- Carries a cast polyurethane tread, 145 outside and 37.5 wide, on an overhung axle.
- Datum: the wheel's mid-plane z = 0, outboard positive, mm.
- Axle flange: face at z 14, pilot 39.97 and 4 long, six M8 threads on a 56 circle.
- A fixed spigot and the axle flange, both 72 across, fill the middle from the carrier up to z 14.
- The carrier's face is at z −23.
- For a wheel change the hub is drawn off its pilot and must then drop at least 15 round the spigot.
- Loads: 4,905 N on the tread; in a stop 91 Nm and 1,250 N, the latter also sideways.
- Damp, dusty floors. 400 a year.

What shapes this hub is the wheel change. The dish is 104 across over a 72 spigot, which gives 16 mm of drop. It is open toward the carrier, so the rim surrounds the spigot and the load stays near its bearings.

C45 is turned with rib, dish and pilot bore in one chucking, so the tread runs true. The rim is 116 across and 42 wide. A rib of 130, 30 mm wide, keys the tread against side force and leaves it an even 7.5 mm wall. Under the rib the rim is 13 mm thick.

The web is 7 mm, with six 9 mm holes. A stop asks 91 / 0.028 = 3.3 kN at the screw circle, or 540 N a screw, which friction carries. The hub is blackened, but the rim stays bare for the tread's bond.

The part in FreeCAD (millimetres):

```python
"""Wheel hub."""

import math
import FreeCAD as App
import Part
from FreeCAD import Vector


def polar(r, angle):
    return r * math.cos(math.radians(angle)), r * math.sin(math.radians(angle))


def circle_of(count, r, first=0.0):
    return [polar(r, first + 360 * k / count) for k in range(count)]


WEB_START = 14
WHEEL_PILOT = 40
WHEEL_SCREWS = circle_of(6, 28, 30)
SCREW_HOLE_D = 9
HUB_D = 116
HUB_W = 42
DISH_D = 104
RIB_D, RIB_W = 130, 30  # inside the tread: keys it, and leaves it an even wall of 7.5 that gives about 1 mm under the rated load
CHAMFER = 0.6

# The half section as (radius, z), counter-clockwise; the corners at HUB_D stay sharp
section = [
    (HUB_D / 2, -HUB_W / 2),
    (HUB_D / 2, -RIB_W / 2),
    (RIB_D / 2 - CHAMFER, -RIB_W / 2),
    (RIB_D / 2, -RIB_W / 2 + CHAMFER),
    (RIB_D / 2, RIB_W / 2 - CHAMFER),
    (RIB_D / 2 - CHAMFER, RIB_W / 2),
    (HUB_D / 2, RIB_W / 2),
    (HUB_D / 2, HUB_W / 2),
    (WHEEL_PILOT / 2 + CHAMFER, HUB_W / 2),
    (WHEEL_PILOT / 2, HUB_W / 2 - CHAMFER),
    (WHEEL_PILOT / 2, WEB_START + CHAMFER),
    (WHEEL_PILOT / 2 + CHAMFER, WEB_START),
    (DISH_D / 2, WEB_START),
    (DISH_D / 2, -HUB_W / 2 + CHAMFER),
    (DISH_D / 2 + CHAMFER, -HUB_W / 2),
]
outline = Part.makePolygon([Vector(r, 0, z) for r, z in section + section[:1]])
hub = Part.Face(outline).revolve(Vector(0, 0, 0), Vector(0, 0, 1), 360)

# Screw holes through the web
holes = [
    Part.makeCylinder(SCREW_HOLE_D / 2, HUB_W / 2 - WEB_START + 2, Vector(x, y, WEB_START - 1))
    for x, y in WHEEL_SCREWS
]
hub = hub.cut(holes)

result = hub
Part.show(result)
```
